Four bushings in a row bring the 400 V winding out through the cover of an oil transformer: three phases at 909 A each, and the neutral. Every bushing holds a single conductor. The cover is 8 mm mild steel; design the part of it that carries the bushings.

From the middle of the row, the bushings stand at 62.5 and 187.5 mm to each side. Each needs a 56 mm hole for its 54 mm spigot, which reaches 6 mm down. A rubber gasket, 88 mm outside, seals on the top face, and a porcelain foot of 80 mm bears on the underside. On one side the tank's wall is only 61 mm from the row's centreline.

The tank is sealed, and its relief valve opens at 35 kPa. The top stands in a warm, ventilated room. One per transformer, 200 a year.

A single conductor carrying 909 A magnetises any steel that closes round it, and in mild steel the alternating field would heat the cover. This piece is therefore 304 stainless, which is not magnetic. One plate takes all four bushings, so no bridge of mild steel is left between two of them.

It is laser cut from 8 mm plate, the cover's own thickness, so both faces lie flush, and it is seam welded in to keep the oil in. At the relief pressure the oil lifts it with 0.035 x 500 x 104 = 1.8 kN, which the weld spreads round the whole edge.

The plate measures 500 x 104 mm. That leaves 8 mm between each gasket and the long welds, so the bead stays off the sealing face, and 9 mm between the weld and the tank's wall. Corners of 10 mm radius let the weld run round without a sharp turn.

The part in build123d (millimetres):

```python
"""Cover insert. Not magnetic, so that no steel rings a single phase; seam welded into the cover."""

from build123d import *

def row(count, pitch, middle=0):
    return [middle + (k - (count - 1) / 2) * pitch for k in range(count)]


def grid(first, second):
    return [(a, b) for a in first for b in second]


COVER_T = 8
POLE_PITCH = 125
COVER_INSERT = (500, 104)
CUT = Mode.SUBTRACT


def push(sketch, axis, span, mode=Mode.ADD, at=Location()):
    """Extrudes a sketch over a span."""
    plane = {"X": Plane.YZ.offset(min(span)), "Y": Plane.XZ.offset(-max(span)), "Z": Plane.XY.offset(min(span))}[axis]
    plane = Plane(at * plane.location)
    extrude(plane * sketch, amount=abs(span[1] - span[0]), dir=plane.z_dir, mode=mode)


def rod(d, axis, span, spots=((0, 0),), mode=Mode.ADD):
    with BuildSketch() as sketch:
        with Locations(*spots):
            Circle(d / 2)
    push(sketch.sketch, axis, span, mode)


def drill(d, axis, span, spots=((0, 0),)):
    rod(d, axis, span, spots, CUT)


def pad(size, axis, span, spots=((0, 0),), radius=0, turn=0, mode=Mode.ADD):
    with BuildSketch() as sketch:
        with Locations(*spots):
            if radius * 2 == min(size):
                SlotOverall(max(size), min(size), rotation=turn + 90 * (size[1] > size[0]))
            elif radius:
                RectangleRounded(*size, radius, rotation=turn)
            else:
                Rectangle(*size, rotation=turn)
    push(sketch.sketch, axis, span, mode)


with BuildPart() as p:
    pad(COVER_INSERT, "Z", (0, COVER_T), radius=10)
    drill(56, "Z", (0, COVER_T), grid(row(4, POLE_PITCH), [0]))  # tank hole 1/1250

result = p.part
```
